A controller board of about 1.5 g lies tilted over a battery in a small indoor robot, and this part holds up its raised side and sticks it down. The board is 33.2 × 18 mm. One long edge rests on a film over the battery, and the underside rises at 13 degrees, to 2.0 mm above the film at its middle line and 4.0 mm at the far edge. A row of solder joints runs 7.4 mm beyond that middle line, and another crosses the board 15.2 mm from its centre at one end; both should stay free. Staff peel the board off to change the battery. The robots are built at 12 a year.

The board weighs almost nothing, so the pad's work is to fill a wedge-shaped gap and let go when peeled. Foam tape does both without being cut to a slope.

It is a strip 4 mm wide and 3 mm thick, placed from 1 to 5 mm beyond the middle line. The gap there grows from about 2.3 to 3.2 mm. The foam is squeezed by about 0.7 mm at its low side and grips over most of its width. Its edge stays more than 2 mm from the centres of the row of joints. At 22 mm long it steadies the board over two thirds of its length, and ends about 4 mm short of the cross row. The corners are rounded to 1 mm, and a laser cuts it from the roll.

The part in CadQuery (millimetres):

```python
"""Pad."""

import cadquery as cq

PAD = (22, 4, 3)  # foam tape under the controller's raised side

result = (
    cq.Workplane("XY")
    .box(*PAD, centered=(True, True, False))
    .edges("|Z")
    .fillet(1)
)
```
